- Seat for the disc springs that clamp the tool in a milling spindle, and the place where their force is adjusted.
- It lies on a step in the shaft, in a bore of 32. A drawbar of 16.26 slides through it by 10 mm.
- The first disc, 31.5 across, presses on it with its outer edge.
- 286 lie between the step and the far end of the springs. The stack is 72 pairs, nominally 280 long at the wanted 4,800 N, with a rate of 195 N/mm. Each stack differs and is measured first.
- Load up to 6.75 kN, at every tool change.
- Greased, enclosed, turning at 14,000 rpm. 300 a year.

Spring stacks scatter, so the ring's thickness is the adjustment. It is nominally 6 mm, and each ring is ground to the measured stack, anywhere from 2 to 10.5 mm. Each millimetre changes the force by 195 N. The range of 8.5 mm is more than twice the 3.9 mm that one pair takes up, so a stack that falls outside it is brought back by adding or removing a pair.

The disc bears on a narrow edge and moves there at each tool change. Soft steel would wear and lose the setting, so the ring is 100Cr6, turned, hardened and then ground.

That edge needs a flat seat. A chamfer of 0.3 would end the flat face at 31.35, and the disc of 31.5 would hang over it by 0.075 mm all round. So the outer edge on the springs' side is only broken, by 0.05 at most, after grinding; the flat reaches 31.85 and carries the disc even when it sits a little off centre. The other edges have chamfers of 0.3, and the ring goes in with its sharper outer edge toward the springs.

Its outside is 31.95, which centres it in the bore so that it adds no imbalance. The 17 mm hole clears the drawbar by 0.37 mm all round; the ring supports the springs and leaves guiding to others.

The part in CadQuery (millimetres):

```python
"""Setting ring. Seat of the disc springs; it is ground to 2 to 10.5 thick, and pairs are added or taken off, until they press with 4800 N.

Z runs along the spindle's axis from its tool face: the step in the shaft is at 254, and the springs press on the face at 260.
"""

import cadquery as cq

SLIDE = 0.025
SPRING_BORE_R = 16
DISCS_Z = 260
SPRING_SEAT_Z = 254
SEAT_EDGE = 0.05  # at most, broken after grinding: the first disc bears at 31.5, close to the rim

result = (
    cq.Workplane("XY", origin=(0, 0, SPRING_SEAT_Z))
    .circle(SPRING_BORE_R - SLIDE)
    .circle(8.5)
    .extrude(DISCS_Z - SPRING_SEAT_Z)
    .edges("<Z")
    .chamfer(0.3)
    .faces(">Z")
    .edges(cq.selectors.RadiusNthSelector(0))  # the hole, on the springs' side
    .chamfer(0.3)
    .faces(">Z")
    .edges(cq.selectors.RadiusNthSelector(-1))  # the rim, under the first disc
    .chamfer(SEAT_EDGE)
)
```
